We clamp hardened guide rails to an extruded aluminium bed and need something in the bed's slot for their screws to pull on.

Under each rail runs a T-slot, open at both ends of the 1,764 mm bed: mouth 8 wide, lips 4 thick with edges rounded 0.4, room behind them 14.6 wide and 8.6 deep. The rail has 30 holes for M6 at 60 pitch, the first 11 from its end. The screws' tips reach 7 mm past the underside of the lips.

Each screw is tightened to about 9 kN, and a tipping load can lift the rail with 6.3 kN at one screw. The aluminium lips must not be crushed. All the threads have to be found blind, with the rail lying on top. It stays dry under a dust cover. 600 rails a year.

Thirty loose nuts would each have to be lined up blind under the rail. One strip with threads at the rail's pitch lines them all up at once.

It also spares the lips. A 14 mm wide strip reaches 3 mm under each lip and bears on 2.6 mm of it, behind the rounded edge. It is too slender to spread a screw's pull over the whole 60 mm pitch: at 45° through its 8 mm, the pull spreads over about 6 + 2 × 8 = 22 mm. That is 2 × 2.6 × 22 = 114 mm², so 9 kN presses with about 79 MPa, and the bed's 6063-T6 yields at about 170 MPa. A square nut 14 mm long would press with about 124 MPa.

Bright C45 bar, 14 × 8, slides into the 14.6 × 8.6 room without machining of its faces. It is sawn to 1,762 mm, then drilled and tapped through in a jig. The screws use 7 of its 8 mm, enough for M6 in this steel. Under a cover and in dry air, oil is sufficient protection.

CAD program (build123d, mm):

```python
"""Nut strip."""

from build123d import *

RAIL_PITCH = 60
RAIL_HOLES = 30
RAIL_END = 11
RAIL_L = (RAIL_HOLES - 1) * RAIL_PITCH + 2 * RAIL_END
STRIP_W, STRIP_T = 14, 8


def slab(x0, x1, y0, y1, z0, z1, mode=Mode.ADD):
    with Locations(((x0 + x1) / 2, (y0 + y1) / 2, (z0 + z1) / 2)):
        Box(abs(x1 - x0), abs(y1 - y0), abs(z1 - z0), mode=mode)


RAIL_HOLE_X = [RAIL_END + k * RAIL_PITCH for k in range(RAIL_HOLES)]

with BuildPart() as strip:
    slab(0, RAIL_L, -STRIP_W / 2, STRIP_W / 2, -STRIP_T, 0)
    with Locations(*[(x, 0) for x in RAIL_HOLE_X]):
        Hole(3, STRIP_T)

result = strip.part
```
